- Backs the rubber safety contact edge that runs round the nose and sides of a driverless pallet truck. The edge is 31 high and is glued on.
- It hangs under a flat 4 mm bumper plate, whose underside is 53 above the floor, and follows that plate's rim: sides at x ±452 from y -10 forward, corners of radius 150, and a nose crowned to radius 2,000 with its foremost point at y -455.
- The chassis floor plate lies behind it, at the same height. Its rim is at x ±440, and at y -448 in the nose.
- Keep at least 20 above the floor.
- The contact edge's 4 mm cable comes through at x -452, y -160, 47 above the floor.
- People brush against it. 300 a year.

The glued rubber needs a smooth, continuous backing, so the band is one strip, laser-cut and rolled to the plate's rim.

In the nose only 7 lies between that rim and the floor plate. A 4 mm strip of S235 leaves 3 free there and 8 at the sides, and matches the bumper plate for welding.

It is 27 high. With the plate's own 4 mm edge that backs the full 31 of the rubber, and its lower edge is 26 above the floor.

The cable gets a slot 10 wide, cut in from the top edge and closed by the plate. The long cut edges are broken 0.25, because hands and legs meet them.

The model, in CadQuery:

```python
"""Bumper band; z = 0 is its lower edge, 26 above the floor."""

import math
import cadquery as cq

NOSE_SWEEP, CROWN_R = 6, 2000
EDGE_BREAK = 0.25  # on cut edges that a hand meets: long plates are chamfered, long bent pieces brushed, and small ones tumbled
BUMPER_HALF, BUMPER_NOSE, BUMPER_CORNER_R, BUMPER_BACK = 452, -455, 150, -10
BUMPER_Z = 53
BUMPER_T = 4
BAND_Z = 26
EDGE_WAY = (-160, 47)  # where the contact edge's cable passes the band: y, and height above the floor
HEIGHT = BUMPER_Z - BAND_Z


def cos(a):
    return math.cos(math.radians(a))


def tan(a):
    return math.tan(math.radians(a))


def plan(inset=0):
    """The bumper's outline from above, moved inwards by inset, as a solid of the band's height."""
    half, crown = BUMPER_HALF - inset, CROWN_R - inset
    apex = BUMPER_NOSE + inset - crown * (1 / cos(NOSE_SWEEP) - 1)
    y = apex + half * tan(NOSE_SWEEP)
    return (
        cq.Workplane("XY")
        .polyline([(-half, BUMPER_BACK), (-half, y), (0, apex), (half, y), (half, BUMPER_BACK)])
        .close()
        .extrude(HEIGHT)
        .edges("|Z")
        .edges(">>Y[1]")
        .fillet(BUMPER_CORNER_R - inset)
        .edges("|Z")
        .edges("<Y")
        .fillet(crown)
    )


def bumper_band_blank():
    low = EDGE_WAY[1] - BAND_Z - 4
    notch = (
        cq.Workplane("XY")
        .box(BUMPER_T, 10, BUMPER_Z - low, centered=(False, True, False))
        .edges("|X")
        .fillet(3)
        .translate((-BUMPER_HALF, EDGE_WAY[0], low))
    )
    return plan().cut(plan(BUMPER_T)).cut(notch)


# all rims, but not the edges across the sheet or the seams where the bends begin
result = (
    bumper_band_blank()
    .edges("not |X")
    .filter(lambda e: e.Center().y > -200 or abs(e.Center().z - HEIGHT / 2) > 1)
    .chamfer(EDGE_BREAK)
)
```
